The load platform of a self-balancing robot is yours. From its middle, x right and y rearward, four posts support it at x = ±29 mm, y = -19 and 28 mm. They are hexagons, 4.7 mm across flats, with M2.5 threads in their ends. Learners set up to 4 kg on its middle, and take it off often to reach boards below.

The robot must fit a space 220 mm wide and 90 mm deep. Mass up here makes falls harder on the posts, so keep it low. Indoor use. We need 2,000 a year, have no mould to spare for this part, and want it cheap.

A flat plate does the job, so I cut it by laser from 2.5 mm black acrylic: no tool, no coating, and about 21 g. The same plate in steel would weigh well over 100 g.

For strength I count only the 47 mm strip between the posts, with 40 N in the middle of the 58 mm span. That is 580 N mm on 49 mm³, or 12 MPa, with a sag of about 0.9 mm. Acrylic breaks at several times that stress, though it would creep if the load stayed on for weeks.

The plate measures 93 × 77 mm with 2 mm corners. It overhangs the front posts by 19.5 mm, so a heavy load belongs in the middle. The four post holes are 2.9 mm, a medium fit for M2.5, so the screws don't wedge against brittle edges. There are also a 5.5 × 9 mm window and two 2.4 mm holes.

The part in CadQuery (millimetres):

```python
"""Top plate."""

import cadquery as cq

SIDES = (-1, 1)
M2_5 = 2.5
M3 = 3
CLEAR = {M2_5: 2.9, M3: 3.4}
POST_X, POST_Y = 29, (-19, 28)
POSTS = [(s * POST_X, y) for y in POST_Y for s in SIDES]
TOP_L, TOP_W, TOP_T, TOP_R = 93, 77, 2.5, 2
TOP_WINDOW, TOP_WINDOW_X = (5.5, 9), -25.3
TOP_HOLE, TOP_HOLE_AT = 2.4, 14

window = (
    cq.Workplane("XY")
    .center(TOP_WINDOW_X, 0)
    .rect(*TOP_WINDOW)
    .extrude(TOP_T)
    .edges("|Z")
    .fillet(0.5)
)

plate = (
    cq.Workplane("XY")
    .rect(TOP_L, TOP_W)
    .extrude(TOP_T)
    .edges("|Z")
    .fillet(TOP_R)
    .cut(
        cq.Workplane("XY")
        .pushPoints(POSTS)
        .circle(CLEAR[M2_5] / 2)
        .extrude(TOP_T)
    )
    .cut(
        cq.Workplane("XY")
        .pushPoints([(s * TOP_HOLE_AT, s * TOP_HOLE_AT) for s in SIDES])
        .circle(TOP_HOLE / 2)
        .extrude(TOP_T)
    )
    .cut(window)
)

result = plate
```
